One design serves both ends of a ball screw unit, so 1,000 a year are needed.

- Datum: x outward from the body's end face, z from the body's underside. Body 120 x 80 mm.
- Screw axis at z = 63. The carriage's nut fixes that axis, so the block must adapt to it at assembly.
- Drive end: two bearings, 20 x 47 x 15 mm, from x = 13 to 43; thrust 3,900 N both ways. Far end: one bearing 47 x 14 mm, free to float.
- A 60 mm cover, 5 mm thick, with six M3 screws on a 52.5 mm circle, clamps the bearings.
- Customer's motor adapter: 60 mm spigot and four M6 on a 50 mm square.
- Body: M6 threads at y = ±51, z = 71 and y = ±46, z = 15; 5 mm pins, 8 mm proud, at y = ±45, z = 6.
- The body's side slots take square nuts, M6 at z = 15.5 and M4 at z = 59.5. The nuts go in at the body's ends, so the block must leave them room.
- Two M6 buffers at y = ±26, z = 50.
- A strip clamp, 80 x 8 x 6 mm, lies from x = 0.5 at z = 79 and moves 2 mm. Two M3 screws at y = ±36, z = 82, with their heads in the block's outer face, draw it outward. Two plates under the strip, from y = ±9 to ±25, reach down to z = 77. No way in wider than 1 mm.

The block holds the screw's thrust but must not dictate where its axis lies. It is milled from 6061-T6, 52 mm long, and anodised black.

The pin holes are 5.5 mm for 5 mm pins and the screw holes 7 mm for M6. That gives 0.25 mm of shift each way before tightening. The underside is at z = 0.5, so a low setting never touches the surface the unit stands on.

The 47 H7 seat and the 60 H7 pilot are bored in one set-up, which keeps the motor true to the screw. Thrust toward the body rests on a shoulder down to 39 mm: 3,900 N on 540 mm² is 7 MPa. Outward thrust goes through the cover's six screws, 650 N each. The pilot's floor is at x = 42.5, so the bearings stand 0.5 mm proud and are always clamped.

The pilot goes on past the cover for 4 mm, which the adapter's spigot uses. A stepped pocket follows the strip clamp at 0.7 mm, and leaves 0.5 mm under its plates.

CAD program (build123d, mm):

```python
"""Bearing block."""

import itertools
import math
from build123d import *

RIGHT = (1, 0, 0)
LEFT = (-1, 0, 0)
BELOW = (Align.CENTER, Align.CENTER, Align.MAX)


def both(*values):
    return [side * value for value in values for side in (-1, 1)]


def grid(*axes):
    return list(itertools.product(*[axis if isinstance(axis, (list, tuple)) else [axis] for axis in axes]))


def row(count, pitch):
    return [(k - (count - 1) / 2) * pitch for k in range(count)]


PITCH = {2: 0.4, 2.5: 0.45, 3: 0.5, 4: 0.7, 5: 0.8, 6: 1}  # ISO 261 coarse threads
CLEARANCE = {2: 2.4, 2.5: 2.9, 3: 3.4, 4: 4.5, 5: 5.5, 6: 6.6}  # ISO 273 medium holes
COUNTERBORE = {3: 6, 4: 7.5, 5: 9.5, 6: 10.5}  # for ISO 4762 heads
WIDE_COUNTERBORE = 7.5  # for the M3 heads that show on the screw unit
RUN_OUT = 3  # pitches drilled beyond a blind thread
SQUARE_NUT = {4: (7, 2.2), 5: (8, 2.7), 6: (10, 3.2)}  # DIN 562, side and thickness; the bodies' slots take them
LEAD_IN = 0.5  # chamfer on bores, spigots and shaft ends
DIE_RADIUS = 0.4  # least corner of an extrusion
BEARING_LEAD_IN = 0.3
NOTCH_R = 1.6
PROFILE_PLAY = 0.3  # a side, where one profile lies in another
STRIP_GAP = 0.3  # between the strip and what guides it
MOTOR_SQUARE = 50
MOTOR_HOLES = grid(both(MOTOR_SQUARE / 2), both(MOTOR_SQUARE / 2))


class Screw:
    """Size 120 x 80 unit with a ball screw."""

    at, turn = (0, 0, 0), 0
    carriage = 24
    # body
    width, height, length = 120, 80, 536
    corners = (1.5, 3)
    slots = [(15.5, 7, 2.5, 6), (59.5, 5, 2, 4)]
    opening = 52
    recess = (27.5, 43, 1.5)
    room = [(38, 12, 2), (42, 22, 3), (42, 72, 2), (30, 76.3, 3), (opening / 2, 76.3)]
    chambers = [(51, 38.5, 12, 27), (24.5, 6, 29, 6)]
    ports = grid(both(51), 71) + grid(both(46), 15)
    port_screw, port_depth = (6, 55), 18
    body_dowels, body_dowel = grid(both(45), 6), (5, 16)
    strip_w = 64
    # guide, size 25
    seat, rail_l = 10.5, 530
    rail = (23, 22, 16.6)
    rail_hole, rail_screw = (7, 11, 9), (6, 20)
    rail_xs = row(9, 60)
    bar, bar_nose, bar_top = (15, 6), (9, 1.8), 8.2
    block = dict(height=36, gap=5.5, width=70, body=47, flange=14, length=84, steel=58)
    block_x, block_holes, block_screw = 109.5, (45, 57), (6, 25)  # screwed from below through its M8 threads
    # carriage core
    foot_z = seat + block["height"]
    core_l, foot_w, foot_top = 304, 80, 73
    datum_h = 4  # the nut's seat is bored true to this edge and to the blocks' seats
    tower_l, neck_w = 116, 50
    wing_w, wing_z, mount_z = 104, 81, 90
    crest_w, crest_z, pad_t, peg_y = 66, 92, 2, 20
    mounts, mount_screw, mount_seat = grid((-50, -10, 30), -45) + grid((-30, 10, 50), 45), (5, 10), 92.8
    top_dowels, top_dowel = [(-30, -45), (30, 45)], (4, 12)
    # carriage top and covers
    top_l, top_z, skirt_z = 260, 105, 82.5
    top_corner, tongue, tongue_r = 2, 9, 3
    top_slot_y, top_slot = 45, (10, 2.5, 16, 7)
    groove_z, groove = 94, (4, 3.5)
    passage_w, passage_z = 67, 100
    ramp = (46, 125)
    deflector, deflector_t = (63, 128), 10
    deflector_xs, deflector_y, deflector_screw = (71, 100), 20, (3, 8)
    cover_l, cover_nose, cover_chin = 35, (11, 3.5), 1.5
    cover_slot_z = 99
    cover_recess = (72, 100)
    cover_channel = 2  # each slot runs on down the nose, so deep
    cover_holes, cover_screw, cover_grip = grid(both(37.5), groove_z), (4, 16), 8
    cover_pockets = [
        (8, 13.5, 86, 102, 99.4, 32), (24, 13.5, 86, 102, 99.4, 32), (32, 8, 98.5, 102.4, 101, 30),
        (50.5, 13, 88.3, 96, 95.6, 30), (55, 4, 92, 102, 99.4, 32), (39, 10, 84.8, 88.4, 88.1, 30),
    ]
    cover_wall = 3
    wiper_y, wiper_w, wiper_short = 57, 3, 4
    wiper_squeeze = 0.8
    nipple_xs, nipple_thread, nipple_hexagon, nipple_pad = (41.5, 52), 6, 7, (11, 3.5)  # the first feeds the nut, the second both guide blocks
    inlet_y, grease_d, grease_z, grease_depth, grease_plug = -38, 4.2, 85, 44, (5, 5)
    # bearing blocks
    end_l, end_h = 52, 96
    axis_z = 63
    notches = (11, 8)
    buffer, buffer_places = (25, 20, 6, 18), grid(both(26), 50)
    motor_thread, motor_depth = 6, 12
    pull_holes, pull_screw, pull_sink, pull_bore = grid(both(36), 82), (3, 45), 5, WIDE_COUNTERBORE
    clamp_x, clamp_ys, clamp_floor = 0.5, both(13, 21), 3.5
    grip_l, take_up = 8, 2
    plate, plate_ys, plate_holes, clamp_screw = (16, 3), both(17), both(4), (3, 8)  # tapped; one lies under the strip on each side of the screw
    hub_d, hub_circle, hub_screw, hub_pilot = 48, 32, (5, 12), 16
    travel, reserve = 90, 10
    thrust, torque, payload = 3900, 7.5, 100  # at full thrust two buffers give about 4.5 of the 13 mm that are left beside the cover


SCREW_BEARING = (20, 47, 15)  # a pair of 60 degree screw support bearings at the drive
BEARING_X = 13  # the shoulder, from the block's inner face
BLOCK_BORE = 39
BLOCK_CHAMFER = 4
BLOCK_PIN_HOLE, BLOCK_SCREW_HOLE = 5.5, 7  # ISO 273 medium and coarse; each block is centred on the screw with the carriage beside it, and then tightened
BLOCK_RELIEF = 0.5  # its underside stays clear of the mounting face wherever it is set
PILOT_D = 60  # H7, for the motor adapter
BEARING_END = BEARING_X + 2 * SCREW_BEARING[2]
BEARING_PROUD = 0.5  # so that the cover clamps the outer rings at every tolerance
PILOT_X = BEARING_END - BEARING_PROUD
PORT_SINK = 12
PORT_CAP = (11, 3)
COVER_CIRCLE = 52.5
COVER_SCREWS = 6
COVER_SCREW = (3, 10)
COVER_DEPTH = 9.5
CLAMP_PLAY = 0.7  # round the strip clamp in its pocket, and under the strip's edges
CLAMP_POCKET_DEPTH = Screw.clamp_x + Screw.grip_l + Screw.take_up
SCREW_CLAMP, SCREW_CLAMP_Z = (Screw.grip_l, 80, 6), 79  # it slides out over the body once its two screws are out


def places(way, points):
    """A location at each point, with z along way."""
    return [Plane(origin=point, z_dir=way).location for point in points]


def on(way, points):
    """The points of a face that looks along way."""
    return Locations(*places(way, points))


def core_d(size):
    return round(size - PITCH[size], 2)


def hole(d, depth):
    Cylinder(d / 2, depth, align=BELOW, mode=Mode.SUBTRACT)


def lead_in(d, size=LEAD_IN):
    Cone(d / 2, d / 2 + size, size, align=BELOW, mode=Mode.SUBTRACT)


def tapped(size, depth):
    hole(size, depth)
    hole(core_d(size), depth + RUN_OUT * PITCH[size])


def counterbored(size, sink, depth, d=None):
    hole(d or COUNTERBORE[size], sink)
    hole(CLEARANCE[size], depth)


def dowel_depth(dowel):
    return dowel[1] / 2 + 1


def mirrored(half):
    """The right half of an outline, and its left half after it."""
    return half + [(-x, *rest) for x, *rest in half[::-1] if x]


def profile(corners, radius=0):
    """A polygon with rounded corners; a corner's third number is its own radius."""
    points, edges, turns = [Vector(*corner[:2]) for corner in corners], [], []
    for k, (point, corner) in enumerate(zip(points, corners)):
        r = corner[2] if len(corner) > 2 else radius
        back, on_ = (points[k - 1] - point).normalized(), (points[(k + 1) % len(points)] - point).normalized()
        half = math.radians(back.get_angle(on_)) / 2
        turns.append((point + back * (r / math.tan(half)), point + on_ * (r / math.tan(half))))
        if r:
            edges.append(Edge.make_three_point_arc(turns[-1][0], point + (back + on_).normalized() * (r / math.sin(half) - r), turns[-1][1]))
    edges += [Edge.make_line(turns[k - 1][1], turns[k][0]) for k in range(len(turns)) if (turns[k - 1][1] - turns[k][0]).length > 1e-6]
    face = Face(Wire(edges))
    return Sketch([face if face.normal_at().Z > 0 else -face])


def slot_chamber(lip, nut):
    """Width of a body's slot behind its lips, and its depth from the face."""
    side, thick = SQUARE_NUT[nut]
    return side + 2 * PROFILE_PLAY, lip + thick + 2 * DIE_RADIUS


def notch_sizes(u):
    """Place, length, height and depth of the rooms at the ends of the body's slots, through which the square nuts go in."""
    return [(z, length, *slot_chamber(lip, nut)) for (z, _, lip, nut), length in zip(u.slots, u.notches)]


def slot_notches(u):
    for (z, length, high, deep), side in grid(notch_sizes(u), both(1)):
        with BuildSketch(Plane.XZ.offset(side * u.width / 2)) as notch:
            with Locations((0, z)):
                RectangleRounded(2 * length, high, NOTCH_R)
        extrude(notch.sketch, amount=-side * deep, mode=Mode.SUBTRACT)


def block_outline():
    u, c = Screw, BLOCK_CHAMFER
    return mirrored([(u.width / 2, BLOCK_RELIEF), (u.width / 2, u.end_h - c), (u.width / 2 - c, u.end_h)])


def cover_screw_places():
    return [(place.position.X, place.position.Y) for place in PolarLocations(COVER_CIRCLE / 2, COVER_SCREWS).local_locations]


def clamp_pocket():
    """It follows the strip clamp's bar, its plates and its ears, so that no way leads round them to the screw."""
    u, (_, wide, high) = Screw, SCREW_CLAMP
    ear, roof = (wide - u.strip_w) / 2 - STRIP_GAP, SCREW_CLAMP_Z + high + CLAMP_PLAY
    rooms = [(0, wide + 2 * CLAMP_PLAY, u.height - CLAMP_PLAY), (0, u.opening, u.height - u.clamp_floor)]
    rooms += [(y, ear + 2 * CLAMP_PLAY, SCREW_CLAMP_Z - CLAMP_PLAY) for y in both((wide - ear) / 2)]
    with BuildSketch() as pocket:
        for y, width, floor in rooms:
            with Locations((y, floor)):
                RectangleRounded(width, roof - floor, NOTCH_R, align=(Align.CENTER, Align.MIN))
    return pocket.sketch


u, face = Screw, Screw.end_l
with BuildPart() as block:
    with BuildSketch(Plane.YZ):
        add(profile(block_outline()))
    extrude(amount=face)
    with on(RIGHT, [(face, 0, u.axis_z)]):
        hole(BLOCK_BORE, face)
        hole(SCREW_BEARING[1], face - BEARING_X)  # H7
        hole(PILOT_D, face - PILOT_X)
        lead_in(PILOT_D)
    with on(RIGHT, [(PILOT_X, 0, u.axis_z)]):
        lead_in(SCREW_BEARING[1], BEARING_LEAD_IN)
    with on(RIGHT, [(PILOT_X, y, u.axis_z + z) for y, z in cover_screw_places()]):
        tapped(COVER_SCREW[0], COVER_DEPTH)
    with on(RIGHT, [(face, y, u.axis_z + z) for y, z in MOTOR_HOLES]):
        tapped(u.motor_thread, u.motor_depth)
    with on(RIGHT, [(face, y, z) for y, z in u.ports]):
        hole(PORT_CAP[0], PORT_SINK)
        hole(BLOCK_SCREW_HOLE, face)
    with on(RIGHT, [(face, y, z) for y, z in u.pull_holes]):
        counterbored(u.pull_screw[0], u.pull_sink, face, u.pull_bore)
    with BuildSketch(Plane.YZ):
        add(clamp_pocket())
    extrude(amount=CLAMP_POCKET_DEPTH, mode=Mode.SUBTRACT)
    slot_notches(u)
    with on(LEFT, [(0, y, z) for y, z in u.body_dowels]):
        hole(BLOCK_PIN_HOLE, dowel_depth(u.body_dowel))
    with on(LEFT, [(0, y, z) for y, z in u.buffer_places]):
        tapped(u.buffer[2], u.buffer[3] + 2)

result = block.part
```
